Two parallel legs carry the movable bow that tunes a trombone's F side. Design the leg; both are the same.

Take the joint with the bow as zero.
- The bow is tube of 16 mm outside and 14.3 mm bore. A ferrule over the joint can be stepped to suit the leg.
- The fixed sleeve's mouth is at 115.5 mm. Its bore is 15.0 mm.
- On one side the sleeve ends at 228.5 mm, against a fixed tube of 14.3 mm bore and 16 mm outside. The leg should come home against it.
- The player pulls the slide up to 80 mm, and often takes it right out and puts it back.
- Grease alone holds and seals it.
- Condensed breath inside, fingers outside.

Quantity: 3,000 a year.

The leg runs from the bow to the fixed tube's end, so it is 228.5 mm long and its end face is the inward stop. Its bore is 14.3 mm, the same as the bow's and the fixed tube's, so on that side the air meets no step when the slide is home.

Outside it is 14.96 mm, 0.04 mm under the sleeve's bore. That is close enough for grease to hold and seal, and loose enough to pull by hand. The wall is 0.33 mm. At full pull 33 mm remain in the sleeve.

The last millimetre tapers to 14.7 mm, because two legs must find two sleeves at once each time the slide goes back.

I make it from drawn C260 brass tube, cut and finished to diameter. Brass solders easily to the bow's ferrule.

The model, in CadQuery:

```python
"""F leg."""

import cadquery as cq

GREASE = 0.04  # play of a tuning leg in its sleeve
TUBE_BORE = 14.3
F_LEG = 15
F_BOW_X = -331.5
F_LOW_X = -103


def leg(d, bore, length):
    """A tuning leg, with a lead-in at the end that enters its sleeve."""
    return (
        cq.Workplane("XZ")
        .polyline([
            (bore / 2, 0),
            ((d - GREASE) / 2, 0),
            ((d - GREASE) / 2, length - 1),
            ((d - 0.3) / 2, length),
            (bore / 2, length),
        ])
        .close()
        .revolve(360, (0, 0, 0), (0, 1, 0))
    )


result = leg(F_LEG, TUBE_BORE, F_LOW_X - F_BOW_X)
```
